Two of these join a thin steel serving tray to a robot's arms, one above each forearm, which makes 300 a year. Along the rail, taking the rear support post as zero, the second post is at 76 mm and two M4 studs hang from the tray at 20 and 126 mm. The posts are 14 mm across, each with an M6 screw coming up through it; the tray's underside is 12 mm above their tops, 2 mm of it taken by rubber strips. The arms are weldments, so a post may stand up to 6 mm to either side of its place, and with the tray on, everything must be fastened from below. The forearm's skin lies barely 1 mm under the rail, so the studs' nuts are tightened on the bench, before the tray goes on the arms, and mustn't stand out below. A leaning guest puts 230 N on the rail 155 mm ahead of the front post, beside 50 N of food.

Plate 10 thick fills the height between posts and rubber. Its outline, 166 x 60 with 12 corners, is cut by laser; the rest is milled.

The M6 screws need a thread that can move sideways and can't be reached from above. Each post therefore gets a cross slot, 6.6 wide with 6 of travel each way, under a pocket 10.4 x 28 and 6 deep. A square nut slides in the pocket but can't turn, and the tray keeps it in.

The tray's studs pass 5.5 holes. From below, seats 13 across and 6 deep give a socket spanner room for the nuts, which are 5 high, and keep them off the forearm.

The weakest section is across the front pocket, with about 570 mm³. The guest's 230 x 155 = 36 N m gives 63 MPa there. Aluminium 5052-H32 yields at about three times that, and resists spilt food. It is gummy to mill, so the pockets and seats need sharp cutters and coolant.

The model, in FreeCAD:

```python
"""Tray rail. x runs forward, with the rear post at 232; z = 0 is the underside, which rests on the posts."""

import FreeCAD as App
import Part
from FreeCAD import Vector

UP = Vector(0, 0, 1)
DOWN = Vector(0, 0, -1)
CLEAR = {3: 3.4, 4: 4.5, 5: 5.5, 6: 6.6, 8: 9}
RAIL_POSTS_X = (232, 308)
TRAY_RAIL = (166, 60, 10)
TRAY_RAIL_X = 295
TRAY_STUDS_X = (252, 358)
TRAY_STUD_HOLE = 5.5
TRAY_NUT_SEAT = 13
TRAY_FLOAT = 6
NUT_POCKET = (10.4, 28, 6)


def panel(w, h, r):
    x, y = w / 2, h / 2
    outline = Part.Wire([
        Part.makeLine(Vector(x, r - y, 0), Vector(x, y - r, 0)),
        Part.makeCircle(r, Vector(x - r, y - r, 0), UP, 0, 90),
        Part.makeLine(Vector(x - r, y, 0), Vector(r - x, y, 0)),
        Part.makeCircle(r, Vector(r - x, y - r, 0), UP, 90, 180),
        Part.makeLine(Vector(-x, y - r, 0), Vector(-x, r - y, 0)),
        Part.makeCircle(r, Vector(r - x, r - y, 0), UP, 180, 270),
        Part.makeLine(Vector(r - x, -y, 0), Vector(x - r, -y, 0)),
        Part.makeCircle(r, Vector(x - r, r - y, 0), UP, 270, 360),
    ])
    return Part.Face(outline)


def tray_rail_flat():
    return panel(*TRAY_RAIL[:2], 12).translated(Vector(TRAY_RAIL_X, 0, 0))


def nut_pocket():
    return panel(*NUT_POCKET[:2], 3)


def rail_slot():
    r = CLEAR[6] / 2
    slot = Part.Wire([
        Part.makeCircle(r, Vector(0, TRAY_FLOAT, 0), UP, 0, 180),
        Part.makeLine(Vector(-r, TRAY_FLOAT, 0), Vector(-r, -TRAY_FLOAT, 0)),
        Part.makeCircle(r, Vector(0, -TRAY_FLOAT, 0), UP, 180, 360),
        Part.makeLine(Vector(r, -TRAY_FLOAT, 0), Vector(r, TRAY_FLOAT, 0)),
    ])
    return Part.Face(slot)


thick, deep = TRAY_RAIL[2], NUT_POCKET[2]
rail = tray_rail_flat().extrude(UP * thick)
for x in RAIL_POSTS_X:
    rail = rail.cut(nut_pocket().translated(Vector(x, 0, thick)).extrude(DOWN * deep))
    rail = rail.cut(rail_slot().translated(Vector(x, 0, 0)).extrude(UP * thick))
for x in TRAY_STUDS_X:
    rail = rail.cut(Part.makeCylinder(TRAY_NUT_SEAT / 2, deep, Vector(x, 0, 0)))
    rail = rail.cut(Part.makeCylinder(TRAY_STUD_HOLE / 2, thick, Vector(x, 0, 0)))

result = rail
Part.show(result)
```
